Behind each corner light of a robot stands a thin circuit board weighing a few tens of grams, and this part holds it up from the chassis. Taking the vertical plane 8 mm behind the board as datum, two M4 threads lie in the chassis 13 and 25 mm inboard of it; the board's middle is 85 mm above the chassis, with M3 fixings 24 mm above and below that point and a plug on its back between them. The robot vibrates as it drives, and the yearly need is 3,200.

A light board at a fixed height needs only an angle bracket. I laser-cut an 18 mm wide strip from 2 mm galvanised sheet and bend it once. The zinc coating saves a painting step.

The foot is 32 mm long, with two 4.5 mm holes in line at 13 and 25 mm. Two screws keep the bracket from turning on its seat. The upright is 116 mm high, 7 mm beyond the upper fixing.

Two 4.2 mm holes, 48 mm apart, take pressed-in M3 standoffs. They set the 8 mm to the board, so it can be screwed on from the front without loose nuts behind. A 10 mm hole halfway between them lets the plug and its lead through, and leaves 4 mm of sheet on each side.

CAD program (OpenSCAD, mm):

```openscad
// Lamp bracket.

$fn = 96;

RIB_Z = 62;
SHEET = 2;
LAMP_Z = 147;
LAMP_SCREW = 24;
LAMP_FOOT = [13, 25];
CLEAR = 4.5;  // M4
SIDES = [1, -1];
CLINCH = 4.2;  // hole for M3
LAMP_BRACKET_W = 18;

eps = 0.01;

function arc(centre, r, from, to, steps = 24) =
    [for (i = [0:steps])
        let (a = from + (to - from) * i / steps)
        centre + r * [cos(a), sin(a)]];

// Holes that go depth below the XY plane.
module holes(points, d, depth) {
    for (p = points)
        translate([p[0], p[1], -depth - eps])
            cylinder(d = d, h = depth + 2 * eps);
}

// An angle bracket of sheet t thick: its upright stands from x = 0 to t, its foot points to -x.
// The inside radius is t.
module angle_bracket(foot, height, t, width) {
    bend = [-t, 2 * t];
    rotate([90, 0, 0])
        linear_extrude(width, center = true)
            polygon(concat(
                [[-foot, t], [-foot, 0]],
                arc(bend, 2 * t, 270, 360),
                [[t, height], [0, height]],
                arc(bend, t, 360, 270)
            ));
}

difference() {
    angle_bracket(LAMP_FOOT[1] + 7, LAMP_Z - RIB_Z + LAMP_SCREW + 7, SHEET, LAMP_BRACKET_W);

    translate([0, 0, SHEET])
        holes([for (d = LAMP_FOOT) [-d, 0]], CLEAR, SHEET);

    translate([SHEET, 0, 0])
        rotate([90, 0, 90]) {
            holes([for (t = SIDES) [0, LAMP_Z - RIB_Z + t * LAMP_SCREW]], CLINCH, SHEET);
            holes([[0, LAMP_Z - RIB_Z]], 10, SHEET);  // for the board's plug
        }
}
```
